A robot's cab is a lift-off shell. Its front room holds a computer and display, both sealed to IP65; its rear room is cooled with outside air that carries disinfectant fog. This part separates the rooms and lifts off with the shell.

Datum: deck's top z = 0, x = 0 in the middle.

- The shell has a rib to attach to. Its inner edge is 302 mm wide and 320 mm high, with top corners of 67 mm radius. Up to z = 43 it steps in to x = ±145, round the deck's tabs, for which it is cut out from x = ±153 to ±161, up to z = 35.
- The shell's walls are 162 mm from the middle at the foot, and its roof about 330 mm up.
- Deck tabs stand at x = ±157 to ±160, 34 mm high, with an inside bend radius of 4 mm.
- Two 4 mm cables stay on the deck and cross at x = 81.5 and 94.5, up to z = 22.
- Two more 4 mm cables cross at (−95, 205) and (30, 250) and go with the shell.
- Only a fan's slight pressure acts on it.
- 30 a year.

A flat sheet is enough, since the rib supports its rim and the load is only moving air. I cut it with a router from 3 mm ABS, which is light and can be bonded to the rib along both sides and the top. A laser would melt the edges and give off poisonous fumes. A 3 mm cutter fits the slots, and the 1.5 mm radius that it leaves in the notches' inner corners stays clear of the tabs.

The outline is 318 mm wide with top corners of 75 mm radius, and overlaps the rib by 8 mm for the adhesive. Its foot ends 0.5 mm above the deck, so the shell seats on its own fixings and not on the partition. Notches in the lower corners, from x = 153 outward and 35 mm high, clear the deck's tabs and their bends.

The cables decide the openings. Those that stay on the deck pass through 5 mm slots open at the foot, so the shell lifts away over them. Those that go with the shell get closed 12 mm holes for sealing grommets. The slots leak a little, and so do the gaps round the tabs, 4 mm inside them and 1 mm outside and above, and the 0.5 mm under the foot: about 700 mm² of opening in all. I accept this for easy removal, since the computer and the display are sealed themselves.

The model, in FreeCAD:

```python
"""Cab partition. Bonded on the cab's rib, it keeps the compressor's cooling air, which carries fog, out of the front room with the computer and the display.
Drawn flat: x runs across the robot and y up, with the deck's top on y = 260."""

import math
import FreeCAD as App
import Part
from FreeCAD import Vector

SIDES = (-1, 1)


def ring(radius, count, first=0):
    """Points evenly spaced on a circle."""
    return [(radius * math.cos(a), radius * math.sin(a)) for a in (math.radians(first + 360 * k / count) for k in range(count))]


def spread(at, points):
    return [(at[0] + x, at[1] + y) for x, y in points]


SHEET, BEND_R = 3, 4
HULL_HALF = 160
HULL_Z1 = 255
GASKET_GAP = 2
DECK_Z = HULL_Z1 + GASKET_GAP + SHEET
SMALL_GROMMET_HOLE = 12
LANE_R = 7.5
LOOM_D = 4
CAB_TAB_H = 34
CAB_GROMMET = (88, -232)
PARTITION_HALF = 159
PARTITION_TOP = 588
PARTITION_R = 75
PARTITION_GAP = 0.5
PARTITION_GROMMETS, LEAD_Z = [(-95, 465), (30, 510)], 280


def arch():
    """The partition's outline as a sheet; x runs across the robot and y up."""
    bottom = DECK_Z + PARTITION_GAP
    sheet = Part.makeBox(2 * PARTITION_HALF, PARTITION_TOP - bottom, SHEET, Vector(-PARTITION_HALF, bottom, 0))
    corners = [e for e in sheet.Edges if e.BoundBox.ZLength > SHEET / 2 and e.CenterOfMass.y > PARTITION_TOP - 1]
    sheet = sheet.makeFillet(PARTITION_R, corners)
    half_w, half_h = SHEET + BEND_R, CAB_TAB_H + 1
    for s in SIDES:
        sheet = sheet.cut(Part.makeBox(2 * half_w, 2 * half_h, SHEET, Vector(s * HULL_HALF - half_w, DECK_Z - half_h, 0)))
    return sheet


def lanes(ways):
    return ring(LANE_R if ways > 1 else 0, ways, 90)


def slot(x, y0, y1, width):
    """An upright slot through the sheet, with its end centres on y0 and y1."""
    r = width / 2
    a, b = Vector(x - r, y0, 0), Vector(x + r, y0, 0)
    c, d = Vector(x + r, y1, 0), Vector(x - r, y1, 0)
    edges = [
        Part.Arc(a, Vector(x, y0 - r, 0), b).toShape(),
        Part.LineSegment(b, c).toShape(),
        Part.Arc(c, Vector(x, y1 + r, 0), d).toShape(),
        Part.LineSegment(d, a).toShape(),
    ]
    return Part.Face(Part.Wire(edges)).extrude(Vector(0, 0, SHEET))


partition = arch()
for lane in (1, 5):
    x = spread(CAB_GROMMET, lanes(6))[lane][0]
    partition = partition.cut(slot(x, 2 * DECK_Z - LEAD_Z, LEAD_Z, LOOM_D + 1))
for x, y in PARTITION_GROMMETS:
    partition = partition.cut(Part.makeCylinder(SMALL_GROMMET_HOLE / 2, SHEET, Vector(x, y, 0)))

result = partition.removeSplitter()
Part.show(result)
```
